Two AA cells lie in the underside of a portable player, behind an opening 57 mm long that runs from x −1.6 to 31.3, measured from the axis of two 2.2 mm pivot seats just past its ends, out to y ±30.2; the table is 1.5 mm below that axis and the cells start 0.1 mm above it. The cover must stay attached, swing 150° and open with one fingernail at no more than 10 N. It can catch on a case ledge at x 37.7, whose top is at z 1.5, through a channel 10 mm wide and free up to a stop at z 11.4; posts end 1.45 mm above the pivot axis to keep it in its seats, and 200,000 are needed a year. The opening's edge at x −1.6 is bevelled at 30° to the table, so that the open cover can lie back on it. A pocket under the ledge, from x 37.7 to 40.7 and up to z 0.1, lets a fingernail reach the catch.

ABS, injection moulded, gives plate, pivots and latch in one piece, so there is no loose pin or spring. The plate is 1.3 mm thick, which fills the height between table and cells with 0.2 mm left below. A 2.6 mm bead stiffens the hinge edge and runs 0.15 mm under the posts. Its 1.9 mm stubs turn in the 2.2 mm seats.

The latch is a U, 9 mm wide and 11.3 mm above the axis, with legs about 1.5 mm thick. A barb on the outer leg overlaps the ledge by 0.9 mm. Both legs bend, so the strain stays near 1 %; a single leg would see about twice that. I estimate 5 to 8 N at the fingernail, to be tested. The two inner corners at the top of the U each have a 0.5 mm radius, for which the 1.2 mm gap has room: the strain peaks just there, and sharp corners could crack with repeated use.

The barb's upper side slopes, so the door clicks shut when pressed. The U's top stands 0.1 mm under the stop, which keeps the door from being pushed in. The mould parts through the pivots, and its outer half reaches up under the barb.

The model, in CadQuery:

```python
"""Battery door. The brief's pivot axis lies at x 21, z 1.5 here; z 0 is the table."""

import cadquery as cq

WALL = 1.4
DRAFT = 0.7
PLAY = 0.3
BAY_X = (19.4, 52.3)
BAY_HALF = 28.5
DOOR_Z = 0.2
DOOR_T = 1.3
STUB_D = 1.9
DOOR_AXIS_X, DOOR_AXIS_Z = BAY_X[0] + PLAY + DOOR_T, DOOR_Z + DOOR_T
CLIP_HALF = 4.5
CLIP_T = 1.5
CLIP_GAP = 1.2
CLIP_R = 0.5  # inner corners at the top of the U, where the strain peaks
CLIP_TOP_Z = 12.8
LEDGE_X = 58.7
LEDGE_Z = 3
BARB = 0.9
BARB_Z = LEDGE_Z + PLAY


def along_y(x, z, d, half):
    return cq.Workplane("XZ", origin=(x, 0, z)).circle(d / 2).extrude(half, both=True)


x, top, tab = BAY_X[1] + 0.1, CLIP_TOP_Z, LEDGE_X - PLAY
crotch = x + 0.25 + CLIP_T

door = (
    cq.Workplane("XY", origin=(DOOR_AXIS_X, 0, DOOR_Z))
    .box(BAY_X[1] - PLAY - DOOR_AXIS_X, 2 * (BAY_HALF - PLAY), DOOR_T, centered=(False, True, False))
    .union(along_y(DOOR_AXIS_X, DOOR_AXIS_Z, 2 * DOOR_T, BAY_HALF - PLAY))
    .union(along_y(DOOR_AXIS_X, DOOR_AXIS_Z, STUB_D, BAY_HALF + WALL))
)

# U-shaped latch: both legs bend; its barb lies over the case's ledge
clip = (
    cq.Workplane("XZ")
    .polyline([(x - 1, DOOR_Z), (x + CLIP_T, DOOR_Z), (crotch, top - CLIP_T), (crotch + CLIP_GAP, top - CLIP_T), (tab - CLIP_T, DOOR_Z), (tab - 0.05, DOOR_Z),
               (tab, BARB_Z - 0.15), (LEDGE_X + BARB, BARB_Z), (LEDGE_X + BARB, BARB_Z + 0.4), (tab - 0.95, BARB_Z + 4),
               (crotch + CLIP_GAP + CLIP_T - 0.2, top), (x + 0.25, top), (x, DOOR_AXIS_Z), (x - 1, DOOR_AXIS_Z)])
    .close()
    .extrude(CLIP_HALF, both=True)
    .edges("|Y")
    .edges(cq.selectors.BoxSelector((crotch - 0.1, -CLIP_HALF, top - CLIP_T - 0.1), (crotch + CLIP_GAP + 0.1, CLIP_HALF, top - CLIP_T + 0.1)))
    .fillet(CLIP_R)
)
clip_sides = (
    cq.Workplane("XY", origin=((x + tab) / 2, 0, DOOR_Z))
    .rect(tab - x + 4, 2 * CLIP_HALF)
    .extrude(top - DOOR_Z, taper=DRAFT)
)

result = door.union(clip.intersect(clip_sides))
```
